- Moves the air in a battery desk vacuum: about 0.8 l/s against 190 Pa, drawn from below and thrown outward.
- Datum: the top face of the housing's floor, z = 0, on the shaft's axis.
- Inlet: a grille of 24 mm across in the floor.
- Housing: roof at z = 7.8, open above that within radius 11.8. The nearest side wall is at radius 21.9.
- Motor above: its boss ends at z = 9.7 and its screw heads, out to radius 10, at z = 8.2.
- Shaft: 2 mm steel, hanging down to z = 2.2, knurled for 4 mm from 1 mm above its end. It must also set the part's height.
- Duty: 9,000 rpm, anticlockwise from above; 1 mN m running, 3 at start.
- Clean, dry air. No service.
- 50,000 a year.

Pressure comes from tip speed. At 42 mm across the tips run at π × 0.042 × 150 = 19.8 m/s, and 0.4 × 1.2 × 19.8² gives about 190 Pa, an estimate to be tested. That diameter leaves 0.9 mm to the nearest wall.

Nine blades, 1.1 mm thick at the root, run from about radius 6.5 to 20.8 and lean back against the turn. They hang from a 1.2 mm back disc and are open below, so the tool pulls straight. Blades and disc stand between z = 0.9 and 6.9, with 0.9 mm to floor and roof.

The hub has a bore of 1.9 mm for the 2 mm shaft. That stretches it by 0.1 / 1.9 = 5%, which PP takes and ABS would not. The knurl bites into the wall of about 1.3 mm and carries the torque. The bore ends on a floor 1.3 mm thick; pressed on until the shaft bottoms, the impeller stands at its right height without a gauge.

The model, in CadQuery:

```python
"""Impeller. Backward-curved blades for turning anticlockwise, seen from above.
Here z = 0 is the blades' free edge, which stands 0.9 above the housing's floor, the brief's datum."""

import math
import cadquery as cq

DRAFT = 1
LEAD_IN = 0.4
IMPELLER_D = 42
IMPELLER_H = 6
BACK_T = 1.2
BLADES, BLADE_T, BLADE_LINE = 9, 1.1, [(7, 0), (13.5, -42), (20.3, -68)]  # radius and angle
HUB_D = 4.6
HUB_H = 7.5
HUB_FLOOR = 1.3
HUB_BORE = 1.9


def lean(height, angle=DRAFT):
    """How far a drafted wall of that height leans."""
    return height * math.tan(math.radians(angle))


def polar(radius, angle):
    return radius * math.cos(math.radians(angle)), radius * math.sin(math.radians(angle))


root = IMPELLER_H - BACK_T
impeller = cq.Workplane("XY").workplane(offset=root).circle(IMPELLER_D / 2).extrude(BACK_T)

start, middle, end = [polar(*point) for point in BLADE_LINE]
blade = (
    cq.Workplane("XY")
    .workplane(offset=root)
    .moveTo(*start)
    .threePointArc(middle, end)
    .offset2D(BLADE_T / 2)
    .extrude(-root, taper=DRAFT)
)
for i in range(BLADES):
    impeller = impeller.union(blade.rotate((0, 0, 0), (0, 0, 1), i * 360 / BLADES))

hub = (
    cq.Sketch()
    .polygon([(0, 0), (HUB_D / 2 - lean(root), 0), (HUB_D / 2, root), (HUB_D / 2, HUB_H), (0, HUB_H), (0, 0)])
    .vertices("<Y and (not <X)")
    .fillet(HUB_FLOOR)
)
impeller = impeller.union(cq.Workplane("XZ").placeSketch(hub).revolve(360, (0, 0), (0, 1)))

# The shaft's knurl bites into the bore, and its end stops on the floor
impeller = (
    impeller.faces(">Z")
    .workplane(origin=(0, 0, HUB_H))
    .hole(HUB_BORE, HUB_H - HUB_FLOOR)
    .faces(">Z")
    .edges(cq.selectors.RadiusNthSelector(0))
    .chamfer(LEAD_IN)
)

result = impeller
```
